- Needed: an upright cross panel for a vehicle frame, two in each, 240 a year.
- It closes a rectangle between two horizontal steel plates, 217 mm apart, and two 40 mm square posts whose facing sides are 570 mm apart.
- The upper plate has openings over both panels. It meets the front panel's top edge only along the outer 95 mm at each end, and the rear panel's along 80 mm at each end and from 5 to 65 mm right of the vehicle's middle, seen from its front.
- Job: keep that rectangle square, and carry load from the posts to the middle of the frame, where the rear axle's pivot pushes up close by.
- Load: 4 kN upward at mid-length, held down at both ends.
- A battery 250 mm long stands between the two panels, whose centres are 320 mm apart.
- The frame is mild steel, welded and coated; indoor use.

The panel works as a deep beam, 570 mm long and 217 mm high, and fills the space between plates and posts. Its ends and lower edge can be welded all along, its upper edge only where the upper plate meets it: 190 mm on the front panel, 220 mm on the rear one. The 60 mm near the rear panel's middle must not be left out, as the pivot's push comes in there. They are welded on both sides, as a weld on one side only would be pried open at its root. The push acts 35 mm beside the middle of these 60 mm, so with 3 mm throats all 4 kN gives 4 kN / 360 mm² + 4 kN x 35 mm / 3600 mm³ = 11 + 39 = 50 MPa at the weld's nearer end. Laser-cut mild steel suits that, and 4 mm is ample.

Three windows of 130 x 130 mm take out about 1.5 kg of the full sheet's 3.9 kg. They leave 43.5 mm strips above and below, 50 mm webs between and 40 mm at the ends.

The strips are the weak place. The beam's bending gives 570 Nm x 108.5 mm / 2.67 million mm⁴ = 23 MPa. Carrying the 2 kN shear past a window adds 1 kN x 65 mm / 1261 mm³ = 52 MPa. Together they stay below a third of S235's yield strength. The windows' 30 mm corner radii keep the strips from starting at a sharp notch.

The model, in build123d:

```python
"""Bulkhead."""

from build123d import *

SHEET = 1.5
CLEARANCE = 25
SKIRT_TOP = 255
WAIST_X = 325
FLOOR_T = 5
MID_T = 5
BULKHEAD_T = 4
FLOOR_Z = CLEARANCE + SHEET
FLOOR_TOP, MID_TOP = FLOOR_Z + FLOOR_T, SKIRT_TOP - SHEET
MID_Z = MID_TOP - MID_T
TUBE = 40
RAIL_X = WAIST_X - TUBE / 2

with BuildPart() as plate:
    with BuildSketch():
        Rectangle(2 * RAIL_X - TUBE, MID_Z - FLOOR_TOP)
        with GridLocations(180, 1, 3, 1):
            RectangleRounded(130, 130, 30, mode=Mode.SUBTRACT)
    extrude(amount=BULKHEAD_T)

result = plate.part
```
